- This ring is the outer track of a friction planetary in a prosthetic elbow, and also the spring that presses its rollers together.
- Inside it run a 3.7 mm sun and two opposite rollers, 19.95 mm in diameter and 2.8 mm wide, their middle 3.1 mm above a thrust washer (datum).
- Outside it lies a flexible plastic rim with a 44.6 mm seat. Across the rollers the ring must push that seat out to 45.2 mm.
- Axial room: 7.3 mm, from the washer to a shoulder of about 44 mm bore.
- Two opposite keyways, 3.8 mm wide and 1.7 mm deep, are there to stop the ring turning. Each is cut into the shoulder, out to 22.4 mm from the axis, and lies between two ribs that start level with the shoulder and stand inward to 20.6 mm from the axis. Reaction torque: up to 0.22 N m, when someone pushes on the hand.
- For the elbow's 8.1 N m at stall the sun must pass 11.5 mN m at a traction coefficient of 0.06. A push on the hand puts 19 mN m on it, but the rim's teeth then press each roller with at least 100 N more.
- The oval travels round the ring at every turn of the rollers, in traction grease.
- Quantity: 300 a year.

The sizes across the rollers settle the wall. Sun and rollers measure 3.7 + 2 × 19.95 = 43.6 mm, and the seat must reach 45.2 mm, so 0.8 mm is left on each side.

Traction settles the bore. The sun needs 11.5 / (2 × 0.06 × 1.85) = 52 N from each roller. A 42.3 mm bore is sprung 1.3 mm by the rollers, and with a section of 7 × 0.8 mm that gives about 55 N. Bending stress under a roller is 0.318 × 55 × 21.55 / 0.75 = 500 MPa, repeated all the time. That calls for hardened 100Cr6, turned from tube and ground inside and out.

The outside is 43.9 mm, so the ring enters its seat freely while round. At 7 mm wide it has 0.3 mm of end play. Two lugs, 3 mm wide and 1.5 mm high, stand on one edge and key it; they take about 10 N between them. Their roots have a 0.5 mm radius, because the ring flexes there too.

The part in CadQuery (millimetres):

```python
"""Roller race. The rollers' track and their spring, round as made. It lies greased between the plastic rim's shoulder and the thrust washer, and its lugs key it. z = 0 is the edge at the washer."""

import cadquery as cq

LEAD_IN = 0.3
RACE_D = 43.9
TRACK_D = 42.3
RACE_W = 7
RACE_LUG_W = 3
RACE_LUG_H = 1.5
RACE_LUG_ROOT = 0.5
SMALL_EDGE = 0.2  # chamfer of the outside edges


def sleeve(outside, inside, height, edge=LEAD_IN, mouth=0):
    """A plain bush, from its diameters; the outside edges and the mouths are chamfered."""
    ro, ri = outside / 2, inside / 2
    return (
        cq.Workplane("XZ")
        .polyline([
            (ro - edge, 0), (ro, edge), (ro, height - edge), (ro - edge, height),
            (ri + mouth, height), (ri, height - mouth), (ri, mouth), (ri + mouth, 0),
        ])
        .close()
        .revolve(360, (0, 0, 0), (0, 1, 0))
    )


top = RACE_W + RACE_LUG_H
gaps = (
    cq.Workplane("XY", origin=(0, 0, RACE_W))
    .rarray(1, RACE_D + RACE_LUG_W, 1, 2)
    .box(2 * RACE_D, RACE_D, RACE_W, centered=(True, True, False))
    .edges("|X")
    .fillet(RACE_LUG_ROOT)
)
race = sleeve(RACE_D, TRACK_D, top, edge=SMALL_EDGE, mouth=LEAD_IN).cut(gaps)

result = race
```
